- Pushes the gate carriage of a vacuum valve, and locks the linkage when the valve is shut.
- Datum: the knee pin, 7.97 mm, which joins it to two upper links. It runs in the 6.4 mm gap between them.
- The carriage's wrist pin, 9.97 mm, is 98 mm from the knee. It sits in a 6.4 mm slot whose end is at least 10.5 mm beyond the pin's axis.
- The upper links carry an 8 mm stop pin, 24 mm from the knee toward their anchor. This part must meet it when the knee is 3° past straight.
- Thrust along the link: 1.4 kN.
- Force at the stop, if the user cranks on: 2 kN × 28 mm × 98/244 / 24 mm = 0.9 kN, plus 0.2 kN from the gate.
- The knee and stop pins are hard and dry-film coated, the wrist pin is hard but bare; no grease. 1e-9 mbar, 150 °C, 20,000 cycles.
- 400 a year.

Besides pushing, this link has to stop the knee at a set angle, so the stop is cut in one piece with it. It is laser cut from 6 mm plate in 17-4PH, reamed, aged, honed and then DLC coated; the hard steel suits coated pins and the stop's repeated contact.

The wrist hole is what needs the coating: it turns on the bare wrist pin, dry and in vacuum, under 1.4 kN / (10 × 6 mm) = 23 MPa, where bare hard stainless steel can gall on its like and seize. The DLC is 2 to 3 µm thick and covers the walls of both holes; it takes at most 0.006 mm of the 0.03 mm of play in each.

- **Dog.** It reaches 26 mm behind the knee, 2 mm past the stop pin's centre. Its flat face is 4 + 24 × sin 3° = 5.26 mm off the link's centre line, which sets the 3°.
- **Dog's depth.** It deepens toward the knee, as the bending does. Where the 3.5 mm corner radius begins, 1.1 kN × 10.6 mm on 112 mm³ gives about 105 MPa, low for aged 17-4PH.
- **20 mm width.** It leaves 5 mm round the 10 mm wrist hole, where 1.4 kN / 60 mm² is 23 MPa. The 10 mm end radius also stays clear of the slot's end.
- **6 mm thickness.** In the 6.4 mm gaps it has 0.2 mm on each side.

The model, in CadQuery:

```python
"""Lower link."""

from math import radians, sin
import cadquery as cq

OVER_CENTRE = 3
LINK_T = 6
LOWER_L = 98
LOWER_R = 10
STOP_AT, DOG_L, DOG_W = 24, 26, 22
PIN_D = 8
WRIST_D = 10  # holes as honed; the DLC coating, 0.002 to 0.003 thick, follows
CORNER_R = 3.5


def plain_link(length, radius, far_hole):
    return (
        cq.Workplane("XY")
        .pushPoints([(length / 2, 0)])
        .slot2D(length + 2 * radius, 2 * radius)
        .pushPoints([(0, 0)])
        .circle(PIN_D / 2)
        .pushPoints([(length, 0)])
        .circle(far_hole / 2)
        .extrude(LINK_T)
    )


face = PIN_D / 2 + STOP_AT * sin(radians(OVER_CENTRE))

# the dog that meets the stop pin
dog = (
    cq.Workplane("XY")
    .polyline([(0, face), (LOWER_L / 2, LOWER_R), (0, DOG_W), (-DOG_L, LOWER_R), (-DOG_L, face)])
    .close()
    .extrude(LINK_T)
)

result = (
    dog.union(plain_link(LOWER_L, LOWER_R, WRIST_D))
    .edges("|Z")
    .edges(cq.selectors.NearestToPointSelector((-LOWER_R, face, LINK_T / 2)))
    .fillet(CORNER_R)
)
```
